A wheelchair's swinging rear leg sits on the end of a 35 mm steel shaft, which turns in a bronze bush with a 47 mm flange. From the flange's outer face to the leg's inner face is 33.5 mm. Of that, 1.5 mm is taken by shims next to the flange, picked at assembly, and 0.2 mm is running float. A part is wanted that fills the rest and passes side thrust from leg to bush, up to 700 N when a wheel strikes something sideways. It turns with the leg through about 94 degrees, in spray and grit. A thin cover on the leg surrounds it with a 51 mm hole.

The length follows from the stack: 33.5 - 1.5 - 0.2 = 31.8 mm. The shims take up the tolerances, so the ring itself needs no fitting.

It is 48 mm across, enough to back the shims and the bush's 47 mm flange fully, and it still clears the 51 mm hole by 1.5 mm all round. Thrust is no problem: 700 N on more than 500 mm² is less than 1.5 MPa. 6061 therefore does the work at a third of steel's weight, and anodising suits the spray.

The bore of 35.1 mm slides over the shaft by hand and keeps the ring central. Both ends are turned square, because they set how true the leg's thrust face runs, and all edges have 0.5 mm chamfers.

The model, in CadQuery:

```python
"""Leg ring.

z runs outward along the shaft from the chair's mid-plane: the bush flange's outer face is at 194.5,
the ring reaches from 196.2 to 228, and the leg's inner face is at 228.
"""

import cadquery as cq

INNER, PLATE_T = 123, 8
OUTER = INNER + PLATE_T
FRAME_W = 60
FRAME_Z = OUTER + FRAME_W
SHAFT_D = 35
BUSH_FLANGE = 2.5
SHIM_T = 1
THRUST_Z, FLOAT_SHIM = FRAME_Z + SHIM_T + BUSH_FLANGE + 0.2, 1.5  # shims of 0.3 to 2.5 are picked to leave each shaft 0.4 of end float
LEG_Z = 228


def ring(outside, bore, z0, z1, chamfer=0):
    body = cq.Workplane("XY").workplane(offset=z0).circle(outside / 2).circle(bore / 2).extrude(z1 - z0)
    return body.faces("|Z").edges().chamfer(chamfer) if chamfer else body


end = LEG_Z

result = ring(48, SHAFT_D + 0.1, THRUST_Z + FLOAT_SHIM, end, 0.5)
```
